- Hinge pin at each end of the insulating rod that moves a breaker's contacts.
- It passes through a fork 44 mm across its cheeks with a 21 mm gap, and a 20 mm thick steel eye between them. All bores are 16 mm.
- The eye swings up to 60° on it at each stroke, under at most 7.1 kN.
- One joint can be reached only through 30 mm holes, in line with the pin at front and back. The other sits in a room 90 mm wide; it is pinned on the bench, and goes in and out with the rod and its crank while the crank's shaft is out.
- Dry SF6 gas; no relubrication between overhauls, when the pin must come out again.
- 1800 needed yearly.

Bending governs. With each cheek's load at its middle and the eye's load spread over 20 mm, the moment is 3550 × (16.25 - 5) = 39.9 N·m. On a 15.94 mm shank that gives 100 MPa, which is modest for 42CrMo4. The hardness is for wear: the eye swings on the pin without oil, so I harden it to 45 HRC and grind the shank, 0.06 mm under the bores.

It is turned from bar. A 22 × 3 mm head stops it at one cheek and still passes the 30 mm access hole. At the other cheek a 1.1 mm groove, 15.2 mm in diameter, takes a standard 16 mm circlip, so the pin can be drawn again. In the 90 mm room the head has only 20 mm before it and the shank needs 48 mm to leave the fork, so that joint is lifted out whole first. The shank runs 4 mm past the cheek to back up the groove, and its end has a 0.8 mm chamfer to find the bores. An undercut beneath the head lets the wheel grind right up to it.

The part in CadQuery (millimetres):

```python
"""Rod pin."""

import cadquery as cq

FITTING_FLATS = 44
ROD_PIN_D = 16
PLAY = 0.06

r = (ROD_PIN_D - PLAY) / 2

pin = (
    cq.Workplane("XZ")
    .moveTo(0, -FITTING_FLATS - 4)
    .lineTo(r - 0.8, -FITTING_FLATS - 4)
    .lineTo(r, -FITTING_FLATS - 4 + 0.8)
    # DIN 471
    .lineTo(r, -FITTING_FLATS - 1.1)
    .lineTo(15.2 / 2, -FITTING_FLATS - 1.1)
    .lineTo(15.2 / 2, -FITTING_FLATS)
    .lineTo(r, -FITTING_FLATS)
    # An undercut like DIN 509 E
    .lineTo(r, -2.5)
    .lineTo(r - 0.5, -1.2)
    .lineTo(r - 0.5, -0.5)
    .tangentArcPoint((r, 0), relative=False)
    .lineTo(22 / 2, 0)
    .lineTo(22 / 2, 3)
    .lineTo(0, 3)
    .close()
    .revolve(360, (0, 0), (0, 1))
)

result = pin
```
